Mount for a small switching board on the flat acrylic deck of a robot. The board may not be screwed down, since its only screw-sized hole lies under the live metal tab of a transistor. Five a year.

Measured in mm from the board's middle, x left and y rear:
- The board is 27 x 27.
- Soldered leads stick out 1.4 below it, in three rows: four at x 8.3, 5 apart along y, centred on y 0; three at y 6.5, 2.54 apart along x, centred on x -2.5; five at x -11.1, 2 apart along y, centred on y -5.5.
- The leads must not touch the deck or carry the board.
- Pulling off the plug, which stands over the row of five, lifts the board with about 10 N.

With no screws to use, the board is stuck down, and the solder joints decide the pad's shape. I cut it from 2 mm double-sided polyethylene foam tape. The leads reach 1.4 mm down, so they stay 0.6 mm off the deck.

The outline matches the board at 27 x 27 mm. Two 3 mm slots clear the row of four and the row of three. The row of five is only 2.4 mm from the board's edge, where a slot would leave a sliver of foam that tears, so there I cut a notch open to the side, 12 mm long and 4 mm deep.

About 600 mm² of foam remains. A 10 N pull on the plug puts a mean of 0.017 MPa on it. But the plug sits 11.1 mm to the right of the middle and 5.5 mm to the front, so the pull also tilts the board, and the foam's front right corner sees about 0.09 MPa. Foam tape of this kind bears a few tenths of a MPa in a short pull, so it holds. The laser cuts all the openings in one go, with both liners still on.

The model, in CadQuery:

```python
"""Board pad."""

import cadquery as cq

PITCH = 2.54
PAD_R = 1.5
BLOCK_PITCH = 5
PH_PITCH = 2.0
SWITCH_W = 27
SWITCH_L = 27
SWITCH_PAD_T = 2
SWITCH_BLOCK_X = 8.3
SWITCH_SOCKET_XY, MOSFET_XY = (-11.1, -5.5), (-2.5, 6.5)

socket_notch = (
    cq.Workplane("XY")
    .box(8, 6 * PH_PITCH, SWITCH_PAD_T, centered=(True, True, False))
    .edges("|Z")
    .fillet(1)
    .translate((-SWITCH_W / 2, SWITCH_SOCKET_XY[1], 0))
)

pad = (
    cq.Workplane("XY")
    .box(SWITCH_W, SWITCH_L, SWITCH_PAD_T, centered=(True, True, False))
    .edges("|Z")
    .fillet(PAD_R)
    # slots for the solder joints
    .pushPoints([(SWITCH_BLOCK_X, 0)])
    .slot2D(3 * BLOCK_PITCH + 3, 3, 90)
    .extrude(SWITCH_PAD_T, combine="cut")
    .pushPoints([MOSFET_XY])
    .slot2D(2 * PITCH + 3, 3)
    .extrude(SWITCH_PAD_T, combine="cut")
    .cut(socket_notch)
)

result = pad
```
